Six stand-offs per machine, 240 a year, each keep a sheet 20 mm away from the surface behind it while an M6 screw passes through and clamps the stack with up to 5 kN. Four work inside a vacuum chamber, between its rear wall and a 2 mm aluminium baffle with 6.6 mm holes, where they meet oxygen and fluorine plasma and must not hold trapped air; the other two hold a stainless drip tray with 7.5 mm holes off a steel frame rail, in ordinary air. The same piece should do for both.

In vacuum, the thin space between screw and spacer would hold air and release it slowly, which looks like a leak. A 2 mm hole through one side, at half length, lets that air out at once. In the drip tray's two spacers it does no harm, so one piece serves all six places.

The spacer is a plain tube, 20 mm long, 12 mm outside and 6.6 mm inside, which passes an M6 screw freely. At 12 mm it also covers the tray's 7.5 mm hole, with 2.2 mm of metal to bear on all round.

At the vent hole, 73 mm² of section is left, so 5 kN gives about 68 MPa, well within what 6061-T6 bears. This aluminium also stands oxygen and fluorine plasma bare. The piece is drilled and parted from bar on a lathe, which leaves both ends square to the bore; the vent is drilled in a jig, and the piece is then tumbled and cleaned for vacuum.

The part in CadQuery (millimetres):

```python
"""Spacer."""

import cadquery as cq

CLEAR = {3: 3.4, 4: 4.5, 5: 5.5, 6: 6.6, 8: 9}
SPACER = 20


def make_ring(bore, outside, high):
    """Washers, sleeves and straight tube; a pin has no bore."""
    ring = cq.Workplane("XY").circle(outside / 2)
    if bore:
        ring = ring.circle(bore / 2)
    return ring.extrude(high)


spacer = make_ring(CLEAR[6], 12, SPACER)
vent = cq.Workplane("YZ", origin=(0, 0, SPACER / 2)).circle(2 / 2).extrude(8)  # vent
spacer = spacer.cut(vent)

result = spacer
```
